Front half of a two-pole, double-throw 240 V contactor. Datum: middle of the poles on the mounting plate; x across, y up, z out.

- It closes on a base at z 28, the axis of a shaft with 16 mm journals. Screws at (-40, ±52) and (41.5, ±14); 4 mm pegs at (-40.5, ±34).
- Poles at x ±16. Their fingers swing ±19 degrees, tips 55 mm from the axis.
- Four copper bars, 24 x 4, top at z 68, lugs at y ±49.5. Each carries a 27 mm wide steel yoke, whose back leans 17 degrees through y ±34.5, z 61.8 and strikes with 1.6 kN. Two M4 screws from behind hold each bar, 7.5 mm either side of its middle at y ±43. An 11 mm nut sits under each lug, and a 6.3 mm wide tab under each lower bar, 8 mm left of its middle, from y -55 outward.
- Solenoid frames: face x -48, screws y ±65, z 77.
- Limit switches: face x -37.45, 3.1 mm holes at y ±22, z 75 and at y ±32.3, z 52.8. A cam on the shaft, at x -42.6, reaches 25 mm from the axis to press them.
- Vent cover 63.6 x 74 x 1.5, underside z 98.5. A spring clip 5 mm wide holds it: at each side a leg, its outside at x ±31.8, reaches down to z 81, with an eye 2.2 mm wide from z 83.8 to 88 that snaps over a barb.

Arcs burn inside. 3,000 a year.

Arcs rule out a thermoplastic, and the bars' screws would make one creep. I press the housing from BMC, parted at the shaft axis, with 0.6 degrees of draft and slides for the side openings.

Each pole gets its own chamber, 29 mm wide at the rim to pass the 27 mm yoke. At 32 mm pitch that leaves a 3 mm wall between the poles. Shelves 5.6 mm thick carry the bars, and 3.5 mm ledges beside each bar stop it from turning when its lug is tightened. Barriers run on between the terminals.

The yokes' blow would bend the bars, so sloped buttresses in the chamber corners back them. About 80 mm² of contact takes 1.6 kN at 20 MPa. The left wall carries the solenoid frames, tied to the chambers by a pillar behind each screw, with bosses and pegs for the limit switches. A rebate in the rim seats the vent cover.

The part in build123d (millimetres):

```python
"""Pole housing. The front half: two arc chambers, shelves and barriers for the source bars, and the mounts of the operator."""

from math import copysign, cos, radians, sin, tan
from build123d import *

POLE_PITCH = 32
DRAFT = 0.6
POLES = (-POLE_PITCH / 2, POLE_PITCH / 2)
SHAFT_Z, SWING, FINGER_GIVE = 28, 22, 5
LEAN = SWING - FINGER_GIVE
CASE_X, CASE_Y, CASE_TOP, CASE_RIM = 35, (-92, 74), 98.5, 100
CHAMBER_X, CHAMBER_Y, BAY_X, BAY_Y = 14.5, 36.2, 13.8, 38.3
JOURNAL_D = 16
JOURNAL_PLAY = 0.35
LEFT_CASE_SCREWS, RIGHT_CASE_SCREWS = [(-40, -52), (-40, 52)], [(41.5, -14), (41.5, 14)]
CASE_SCREWS, CASE_SCREW_SEAT, CASE_SCREW_HOLE = LEFT_CASE_SCREWS + RIGHT_CASE_SCREWS, 4, 4.6
HOUSING_EAR_W = 10.4
CASE_PEGS = [(-40.5, -34), (-40.5, 34)]
PEG_D = 4
PEG_HOLE_L = 10
BARRIER_RIM_Y, LOAD_BARRIER_H, BARRIER_STEP, UTILITY_BARRIER_H = BAY_Y + 2, 48, [(-68, 58, 5), (-64, 88, 3)], 86
MOUNT_X, MOUNT_WALL, MOUNT_TOP, PILLAR_W, BUTTRESS_Y = -48, 3, 70, 10, 75.5
PILOT_D, PILOT_L = 3.4, 14  # for 4.2 tapping screws
FINGER_PIVOT = 13
HEAD_W = 14
PAD_T = 1.5
ARMATURE_ALONG = (16.5, 31)
CLAMP_BACK = 6
CLAMP_RELIEF = 2
CLAMP_ALONG = (ARMATURE_ALONG[0], 29.5)
ANVIL_GAP, ANVIL_Y, ANVIL_TOP = 13, 30, 60
BAR_W = 24
BAR_T = 4
BAR_TOP = 68
BAR_END = 62
BAR_LUG_Y = 49.5
SHELF_T = 5.6
CLAMP_FACE = HEAD_W / 2 + 2 * PAD_T
CLAMP_HEEL = CLAMP_FACE + BAR_T + CLAMP_RELIEF + CLAMP_BACK
BAR_LEDGE, BAR_PLAY = 3.5, 0.4  # each bar lies between two ledges, which take the torque of its lug's screw
BAR_FIX = [(-7.5, -6.5), (7.5, -6.5)]  # from each lug's middle, y outward; the screws' tips keep the lug from turning
BAR_SCREW_HOLE, NUT_SLOT_W, NUT_SLOT_L = 4.5, 12, 14
BLADE_W = 6.3
SENSE_X, SENSE_FROM, SENSE_L = 8, 5.5, 17
ROUTED_R = 0.8
ARC_COVER_W, ARC_COVER_L, ARC_COVER_NOTCH, ARC_COVER_PLAY = 63.6, 74, (1.2, 4.5), 0.2
CLIP_W = 5
CLIP_CATCH_Z = 84
BARB_W, BARB_H, BARB_L, CLIP_WINDOW, CLIP_GROOVE_END = 1.8, 0.8, 3.5, (3, 5), 79.5
SOLENOID_Z = 49
SOLENOID_Y = 28.5
EAR_Y = 28
EAR_Z = 36.5
CHEEK_T = 3
INNER_CHEEK_X = -54.2
SOCKET_W = 14.5
OUTER_CHEEK_X = INNER_CHEEK_X - SOCKET_W - CHEEK_T
ANCHOR_Z = -1
ANCHOR_L = 34
ANCHOR_HOLE = 6
BRACKET_T = 2
BRACKET_X = OUTER_CHEEK_X - 0.3 - BRACKET_T
LIMIT_X, LIMIT_Y, LIMIT_Z = -42.6, 19.2, 50
LIMIT_T = 10.3
LIMIT_HOLE_D = 3.1
LIMIT_HOLES = [(2.8, 25), (13.1, 2.8)]
LIMIT_SEAT = LIMIT_X + LIMIT_T / 2
LIMIT_SCREWS, LIMIT_PEGS = ([(side * (LIMIT_Y + y), LIMIT_Z + z) for side in (1, -1)] for y, z in LIMIT_HOLES)
LIMIT_BOSS_D, LIMIT_PEG_L, LIMIT_PILOT_D, LIMIT_PILOT_L = 6.5, 6, 2.5, 6.2
LIMIT_BAY_Y, LIMIT_BAY_Z = 44, (42, 90)
SHUT_OFF = 3  # the draft of a moulding's edges along which cavity and core shut on each other


def rect(x0, x1, y0, y1, r=0):
    with BuildSketch() as sketch:
        with Locations(((x0 + x1) / 2, (y0 + y1) / 2)):
            Rectangle(abs(x1 - x0), abs(y1 - y0))
        if r:
            fillet(sketch.vertices(), r)
    return sketch.sketch


def rects(w, h, places=((0, 0),), r=0):
    with BuildSketch() as sketch:
        for x, y in places:
            add(rect(x - w / 2, x + w / 2, y - h / 2, y + h / 2, r))
    return sketch.sketch


def discs(d, places=((0, 0),)):
    with BuildSketch() as sketch:
        with Locations(*places):
            Circle(d / 2)
    return sketch.sketch


def obround(start, end, w):
    with BuildSketch() as sketch:
        SlotCenterPoint((Vector(start) + Vector(end)) / 2, end, w)
    return sketch.sketch


def outline(*corners):
    """A polygon through (x, y), or (x, y, radius) where the corner is rounded."""
    if sum(a[0] * b[1] - a[1] * b[0] for a, b in zip(corners, corners[1:] + corners[:1])) < 0:
        corners = corners[::-1]
    with BuildSketch() as sketch:
        Polygon(*[corner[:2] for corner in corners], align=None)
        for x, y, radius in (corner for corner in corners if len(corner) == 3):
            fillet(sketch.vertices().sort_by_distance((x, y, 0))[0], radius)
    return sketch.sketch


def both_sides(*corners):
    """The corners of a right half, followed by their mirror images."""
    return (*corners, *[(-x, *rest) for x, *rest in corners[::-1] if x])


def pad(sketch, start, end, along="z", draft=0, mode=Mode.ADD):
    """Extrudes a sketch from start to end, narrowing by the draft. Along x the sketch is (y, z), along y it is (x, z)."""
    plane, way = {"x": (Plane.YZ, 1), "y": (Plane.XZ, -1), "z": (Plane.XY, 1)}[along]
    with BuildPart() as feature:
        extrude(sketch, amount=abs(end - start), dir=(0, 0, 1), taper=draft)
        if way * (end - start) < 0:
            mirror(about=Plane.XY, mode=Mode.REPLACE)
    add(plane.offset(way * start).location * feature.part, mode=mode)


def pocket(sketch, start, end, along="z", draft=0):
    pad(sketch, start, end, along, draft, Mode.SUBTRACT)


def trim(sketch, start, end, along="z"):
    pad(sketch, start, end, along, mode=Mode.INTERSECT)


def on_finger(across, along):
    """The (y, z) in the contactor of a point on a finger that lies on the utility contact."""
    swing, lean = radians(SWING), radians(LEAN)
    return (FINGER_PIVOT * sin(swing) + along * sin(lean) + across * cos(lean),
            SHAFT_Z + FINGER_PIVOT * cos(swing) + along * cos(lean) - across * sin(lean))


def bar_screws(x, y):
    return [(x + dx, y + dy * copysign(1, y)) for dx, dy in BAR_FIX]


def mounting_wall(start, end, pillar_end, crown=0):
    """The wall that carries the coil frames, tied to the poles by a pillar behind each frame's screw; a buttress beyond it takes the plunger's blow."""
    ears = [side * (SOLENOID_Y + EAR_Z) for side in (-1, 1)]
    with BuildPart() as wall:
        for y in ears:
            pad(rect(MOUNT_X - 3, 2 - CASE_X, y - PILLAR_W / 2, y + PILLAR_W / 2), start, pillar_end, draft=DRAFT)
        if crown:
            fillet(wall.edges().filter_by(Axis.X).group_by(Axis.Z)[-1], crown)
        for y in ears:
            pad(rect(MOUNT_X - 1, MOUNT_X + MOUNT_WALL + 0.3, copysign(SOLENOID_Y + 0.5, y), y), start, end, draft=DRAFT)
            pad(rect(MOUNT_X - 1, MOUNT_X + 2 * MOUNT_WALL, y, copysign(BUTTRESS_Y, y)), start, end, draft=DRAFT)
    return wall.part


def mounting_side(screw_z, anchor=False):
    """All that lies beyond the upright face for the coil frames, with the holes in that face."""
    with BuildPart() as room:
        pad(rect(2 * MOUNT_X, MOUNT_X, 2 * CASE_Y[0], 2 * CASE_Y[1]), -CASE_TOP, 2 * CASE_TOP)
        pad(discs(PILOT_D, [(side * (SOLENOID_Y + EAR_Z), screw_z) for side in (-1, 1)]), MOUNT_X, MOUNT_X + PILOT_L, "x")
        if anchor:
            pad(discs(ANCHOR_HOLE + 0.1, [(0, ANCHOR_Z)]), MOUNT_X, BRACKET_X + ANCHOR_L + 1, "x")
    return room.part


def seat_width(height):
    """The width of a bar's seat, so far above its shelf."""
    return BAR_W + BAR_PLAY + 2 * height * tan(radians(DRAFT))


def bar_seat(x, y, z, sense_tab):
    """A slot in a shelf for a bar's clinch nut, holes for its two screws, and a recess for its sense tab."""
    pocket(obround((x, y), (x, y + copysign(NUT_SLOT_L, y)), NUT_SLOT_W), z, z - SHELF_T, draft=1)
    pocket(discs(BAR_SCREW_HOLE, bar_screws(x, y)), z, z - SHELF_T)
    if sense_tab:
        pocket(rects(BLADE_W + 1, SENSE_L + 1, [(x - SENSE_X, y - SENSE_FROM - SENSE_L / 2)]), z, z - 1)


def terminal_bays():
    """Open ends between the barriers, beyond the source bars' shelves. Below a shelf each leans away from the hollow there."""
    under = BAR_TOP - BAR_T - SHELF_T
    brink = BAR_END - 1 + (CASE_RIM - under) * tan(radians(DRAFT))
    with BuildPart() as bays:
        for x in POLES:
            for end in (-1, 1):
                pad(rect(x - CHAMBER_X, x + CHAMBER_X, end * (BAR_END - 1), end * 100), CASE_RIM, SHAFT_Z, draft=DRAFT)
        pocket(outline(*both_sides((brink + (under - SHAFT_Z) * tan(radians(SHUT_OFF)), SHAFT_Z), (brink, under))), -CASE_X, CASE_X, "x")
    return bays.part


def bearing_arches():
    """The upper halves of the shaft's three bearings, each a little longer than its wall is thick."""
    top = SHAFT_Z + JOURNAL_D
    with BuildPart() as arches:
        pad(rects(2 * (CASE_X + 1), 2 * JOURNAL_D), SHAFT_Z, top, draft=SHUT_OFF)
        pocket(rects(2 * BAY_X, 2 * CHAMBER_Y, [(x, 0) for x in POLES]), top, SHAFT_Z, draft=SHUT_OFF)
        trim(discs(JOURNAL_D + JOURNAL_PLAY, [(0, SHAFT_Z)]), -2 * CASE_X, 2 * CASE_X, "x")
    return arches.part


def housing_room():
    """Hollows under the source bars' shelves, the upper halves of the bearings, and the holes for the base's pegs."""
    with BuildPart() as room:
        for x in POLES:
            for end in (-1, 1):
                pad(rect(x - BAY_X + 0.2, x + BAY_X - 0.2, end * BAY_Y, end * CASE_Y[1]), SHAFT_Z, BAR_TOP - BAR_T - SHELF_T, draft=DRAFT)
        add(terminal_bays(), mode=Mode.SUBTRACT)
        add(bearing_arches())
        pad(discs(PEG_D + 0.2, CASE_PEGS), SHAFT_Z, SHAFT_Z + PEG_HOLE_L, draft=DRAFT)
    return room.part


def limit_bay():
    """Room beside the chamber for the cam, and above it for the limit switches."""
    (floor, top), y = LIMIT_BAY_Z, SOLENOID_Y + 1.5
    with BuildPart() as bay:
        pad(outline(*both_sides((y, 0), (y, floor, 1.5), (LIMIT_BAY_Y, floor, 1.5), (LIMIT_BAY_Y, top))), MOUNT_X, LIMIT_SEAT + LIMIT_PILOT_L + 0.2, "x", DRAFT)
    return bay.part


def operator_mounts():
    """The pole housing's share of the wall for the coil frames, and a boss and a peg for each limit switch."""
    inner, outer = MOUNT_X + MOUNT_WALL - 1, 2 - CASE_X
    with BuildPart() as mounts:
        add(mounting_wall(SHAFT_Z, MOUNT_TOP, SOLENOID_Z + EAR_Y + PILLAR_W / 2, crown=PILLAR_W / 2 - 0.7))
        for side in (-1, 1):
            pad(rect(inner, outer, side * SOLENOID_Y, side * (LIMIT_BAY_Y + MOUNT_WALL + 0.5)), SHAFT_Z, MOUNT_TOP, draft=DRAFT)
            pad(rect(inner, outer, side * LIMIT_BAY_Y, side * (SOLENOID_Y + EAR_Z)), SHAFT_Z, SHAFT_Z + CASE_SCREW_SEAT)
        add(limit_bay(), mode=Mode.SUBTRACT)
        pad(discs(LIMIT_BOSS_D, LIMIT_SCREWS + LIMIT_PEGS), outer, LIMIT_SEAT, "x", 1)
        pad(discs(LIMIT_HOLE_D - 0.05, LIMIT_PEGS), LIMIT_SEAT, LIMIT_SEAT - LIMIT_PEG_L, "x", DRAFT)
    return mounts.part


def arc_cover_seat():
    """The rebate between the rims, and a groove down each side wall for a leg of the clip, with a barb on its floor."""
    w = ARC_COVER_W + 2 * ARC_COVER_PLAY
    with BuildPart() as seat:
        pad(rects(w, ARC_COVER_L - 2 * ARC_COVER_NOTCH[1] + ROUTED_R), CASE_RIM, CASE_TOP, draft=DRAFT)
        pad(rects(w - 2 * ARC_COVER_NOTCH[0], ARC_COVER_L + 2 * ARC_COVER_PLAY), CASE_RIM, CASE_TOP, draft=DRAFT)
        for side in (-1, 1):
            pad(rect(side * POLES[1], side * w / 2, -CLIP_W / 2 - 0.5, CLIP_W / 2 + 0.5), CASE_RIM, CLIP_GROOVE_END, draft=DRAFT)
            root, tip = side * w / 2, side * (w / 2 - BARB_H)
            barb = outline((root, CLIP_CATCH_Z + BARB_L), (tip, CLIP_CATCH_Z + 0.5), (tip, CLIP_GROOVE_END), (root, CLIP_GROOVE_END))
            pocket(barb, -BARB_W / 2, BARB_W / 2, "y")
    return seat.part


def yoke_anvils():
    """A buttress in each corner of the chambers. The yokes lie on their slopes, which take the fingers' blow off the bars' noses"""
    slope = [on_finger(CLAMP_HEEL, along) for along in (0, CLAMP_ALONG[1])]
    with BuildPart() as anvils:
        for x in POLES:
            for side in (-1, 1):
                for end in (-1, 1):
                    pad(rect(x + side * ANVIL_GAP / 2, x + side * (CHAMBER_X + 1), end * ANVIL_Y, end * (CHAMBER_Y + 1)), SHAFT_Z, ANVIL_TOP, draft=DRAFT)
        pocket(outline(*both_sides(*slope)), -CASE_X, CASE_X, "x")
    return anvils.part


shelf, (low, high) = BAR_TOP - BAR_T, CASE_Y
with BuildPart() as housing:
    pad(rect(-CASE_X, CASE_X, low, high, r=1.5), SHAFT_Z, CASE_RIM, draft=DRAFT)
    barriers = outline((low, SHAFT_Z), (low, LOAD_BARRIER_H), *BARRIER_STEP, (-BARRIER_RIM_Y, CASE_RIM), (BARRIER_RIM_Y, CASE_RIM),
                       (high, UTILITY_BARRIER_H), (high, SHAFT_Z))
    trim(barriers, -CASE_X, CASE_X, "x")
    add(operator_mounts())
    for x, y in RIGHT_CASE_SCREWS:
        pad(obround((CASE_X + 2, y), (x, y), HOUSING_EAR_W), SHAFT_Z, SHAFT_Z + CASE_SCREW_SEAT, draft=1)
    for x in POLES:
        pocket(rects(2 * CHAMBER_X, 2 * CHAMBER_Y, [(x, 0)]), CASE_RIM, SHAFT_Z, draft=DRAFT)
        pocket(rects(seat_width(CASE_RIM - shelf), 2 * BAR_END, [(x, 0)]), CASE_RIM, shelf, draft=DRAFT)
        for end in (-1, 1):
            pocket(rect(x - CHAMBER_X, x + CHAMBER_X, end * BAY_Y, end * 100), CASE_RIM, shelf + BAR_LEDGE, draft=DRAFT)
            bar_seat(x, end * BAR_LUG_Y, shelf, sense_tab=end < 0)
    add(yoke_anvils())
    pocket(discs(CASE_SCREW_HOLE, CASE_SCREWS), SHAFT_Z + CASE_SCREW_SEAT, SHAFT_Z, draft=1)
    pocket(discs(LIMIT_PILOT_D, LIMIT_SCREWS), LIMIT_SEAT, LIMIT_SEAT + LIMIT_PILOT_L, "x")
    for side in (-1, 1):
        pocket(rects(*CLIP_WINDOW, [(0, CLIP_CATCH_Z - CLIP_WINDOW[1] / 2)]), side * CASE_X, side * (POLES[1] + CHAMBER_X), "x", 1)
    for room in (arc_cover_seat(), terminal_bays(), housing_room(), mounting_side(SOLENOID_Z + EAR_Y)):
        add(room, mode=Mode.SUBTRACT)

result = housing.part
```
